Design the bottom face of an inflatable boat floor that works at 0.5 bar; 150 are needed a year. The finished floor is 4,110 by 1,678 mm and 240 mm thick, with 130 mm corner radii. From 3,438 mm aft of its front edge, a notch 768 mm wide with 12 mm corner radii runs out through the stern. Bands of cloth form the edges, rounded to 88 mm outside and 8 mm round the notch, and their flat flanges reach 118 mm in from the outer edge and 38 mm in from the notch. Threads tie this face to the top one. It is wet whenever the boat is loaded, and nobody can reach it afloat.

Because this face can't be reached afloat, it has no valve or other hole: one piece of coated cloth, 1.2 mm thick but drawn as 2 mm, is cut flat by a plotter's knife.

The outline stops where the rounded edge begins. A flat sheet can't follow a curve in two directions at the corners, so the bands do that. The skin is therefore 88 mm smaller than the floor on every outer side, 3,934 by 1,502 mm with 42 mm corners. Round the notch it stands back only 8 mm, which makes the cut-out 784 mm wide with 20 mm corners.

That leaves a 30 mm lap over the bands' flanges everywhere. Half the floor's thickness at 0.5 bar pulls on it with 0.05 × 120 = 6 N/mm, or 0.2 MPa in the bond.

The part in CadQuery (millimetres):

```python
"""Floor lower skin. x points aft from a point 1950 behind the floor's front edge, z up from the skin's wet side."""

import cadquery as cq

CLOTH = 2
TAPE = 1  # one ply: seam tapes, angle strips and patches
GAP = 1680  # between the walls
SPAN = GAP / 2 - TAPE
PLY = 18
WELL_HALF = 365  # inside the motor well
WELL_FRONT = 1500
NOTCH_HALF = WELL_HALF + PLY + TAPE
NOTCH_CORNER = 12
FLOOR_FRONT, FLOOR_AFT, FLOOR_CORNER = -1950, 2160, 130
RADIUS, CUT_RADIUS = 88, 8  # the skin's edge lies so far inside the floor's outline and outside the notch

skin_front = FLOOR_FRONT + RADIUS
skin_length = FLOOR_AFT - RADIUS - skin_front
notch_front = WELL_FRONT - NOTCH_CORNER - CUT_RADIUS
notch_length = FLOOR_AFT + 200 - notch_front

notch = (
    cq.Workplane("XY", origin=(notch_front, 0, 0))
    .box(notch_length, 2 * (NOTCH_HALF + CUT_RADIUS), CLOTH, centered=(False, True, False))
    .edges("|Z and <X")
    .fillet(NOTCH_CORNER + CUT_RADIUS)
)

result = (
    cq.Workplane("XY", origin=(skin_front, 0, 0))
    .box(skin_length, 2 * (SPAN - RADIUS), CLOTH, centered=(False, True, False))
    .edges("|Z")
    .fillet(FLOOR_CORNER - RADIUS)
    .cut(notch)
)
```
